Two drone batteries stand side by side on this tray and are swapped after each flight. Datum: centre of the tray's underside; x across, y aft, mm.

- Packs: two, each 85 wide, 210 long, 90 high and 3.4 kg, 2 apart, edges rounded 3
- Support: level cross walls at y −112, 0 and 112
- Fixing points: 2.9 mm tapping screws at (±13, ±112), driven from above
- Straps: two, 25 wide, round packs and tray at y −62 and 63
- Load: 3 g in any direction, so 100 N from each pack
- The packs must not creep fore and aft when a strap is slack
- No edge may cut a pack or a strap
- Light matters; damp air, −15 to +45 °C
- Quantity: 60 a year

The packs need a flat floor and something firm at each end. One laser-cut sheet of 5052-H32, 1.52 mm thick, gives both: this alloy bends well and stands damp air bare.

The floor is 172 mm wide, exactly two packs and their gap. Four stops, 40 mm wide and 16 mm high, are bent up at the ends with 0.5 mm to spare at each end of a pack. If 100 N acts at a stop's tip, 15.2 mm above the middle of the floor sheet, the stress at the foot of the bend is 100 × 15.2/(40 × 1.52²/6) = 99 MPa, well under the alloy's yield of about 190.

The screws lie beyond the packs, so a 44 mm wide tongue runs out to them between the stops. Their 3.5 mm holes allow for scatter in the walls. The floor is left whole for the sake of 3 g upward. The straps then lift each long edge with 100 N, 73 mm out from the screws, and the full 207 mm of sheet sees 100 × 73/(207 × 1.52²/6) = 92 MPa. Lengthwise the straps pull 50 mm from the screws and bend the floor the other way, with 100 × 50/(172 × 1.52²/6) = 75 MPa. Together these count as about 145 MPa, under yield. Six windows of 48 × 44 mm would save 50 g, but the 75 mm of sheet left beside them would see 100 × 64/(75 × 1.52²/6) = 222 MPa, 64 mm in from the edge, which is above yield. All edges are brushed by hand.

The part in FreeCAD (millimetres):

```python
"""Battery tray."""

import math

import FreeCAD as App
import Part
from FreeCAD import Vector

GAP = 0.5  # between a pack and the stop at each end
PACK = (85, 210, 90)
PACK_Y = 367
PACK_GAP = 2
TRAY_T = 1.52
TRAY_W = 2 * PACK[0] + PACK_GAP
TRAY_EAR = 22
TRAY_BEND = 2
TRAY_TAB, TRAY_TAB_X, TRAY_TAB_H = 40, 50, 16
TRAY_SCREWS = [(x, PACK_Y + y) for y in (-112, 112) for x in (-13, 13)]
COARSE = {2.2: 2.7, 2.9: 3.5, 3: 3.6, 4: 4.8, 5: 5.8}  # clearance holes by screw size


def sides(*solids):
    return [*solids, *(solid.mirror(Vector(0, 0, 0), Vector(1, 0, 0)) for solid in solids)]


end, bend = PACK[1] / 2 + GAP, TRAY_BEND + TRAY_T
bend_y = end - TRAY_BEND

# no windows: the straps lift the floor's long edges
floor = Part.makeBox(TRAY_W, 2 * bend_y, TRAY_T, Vector(-TRAY_W / 2, -bend_y, 0))
ear_y = TRAY_SCREWS[-1][1] - PACK_Y + 6
ears = Part.makeBox(2 * TRAY_EAR, 2 * ear_y, TRAY_T, Vector(-TRAY_EAR, -ear_y, 0))
corners = [e for e in ears.Edges if abs(e.CenterOfMass.z - TRAY_T / 2) < 1e-6]
ears = ears.makeFillet(4, corners)
holes = [
    Part.makeCylinder(COARSE[2.9] / 2, TRAY_T + 2, Vector(x, y - PACK_Y, -1))
    for x, y in TRAY_SCREWS
]
tray = floor.fuse(ears).cut(Part.makeCompound(holes))

# end stops, bent up
stop_x = TRAY_TAB_X - TRAY_TAB / 2
diagonal = math.sqrt(0.5)
inner_start = Vector(stop_x, bend_y, TRAY_T)
inner_mid = Vector(stop_x, bend_y + TRAY_BEND * diagonal, bend - TRAY_BEND * diagonal)
inner_end = Vector(stop_x, end, bend)
inner_top = Vector(stop_x, end, TRAY_TAB_H)
outer_top = Vector(stop_x, end + TRAY_T, TRAY_TAB_H)
outer_end = Vector(stop_x, end + TRAY_T, bend)
outer_mid = Vector(stop_x, bend_y + bend * diagonal, bend - bend * diagonal)
outer_start = Vector(stop_x, bend_y, 0)
profile = Part.Wire([
    Part.Arc(inner_start, inner_mid, inner_end).toShape(),
    Part.LineSegment(inner_end, inner_top).toShape(),
    Part.LineSegment(inner_top, outer_top).toShape(),
    Part.LineSegment(outer_top, outer_end).toShape(),
    Part.Arc(outer_end, outer_mid, outer_start).toShape(),
    Part.LineSegment(outer_start, inner_start).toShape(),
])
stop = Part.Face(profile).extrude(Vector(TRAY_TAB, 0, 0))
stops = sides(stop, stop.mirror(Vector(0, 0, 0), Vector(0, 1, 0)))

result = tray.multiFuse(stops).removeSplitter()
Part.show(result)
```
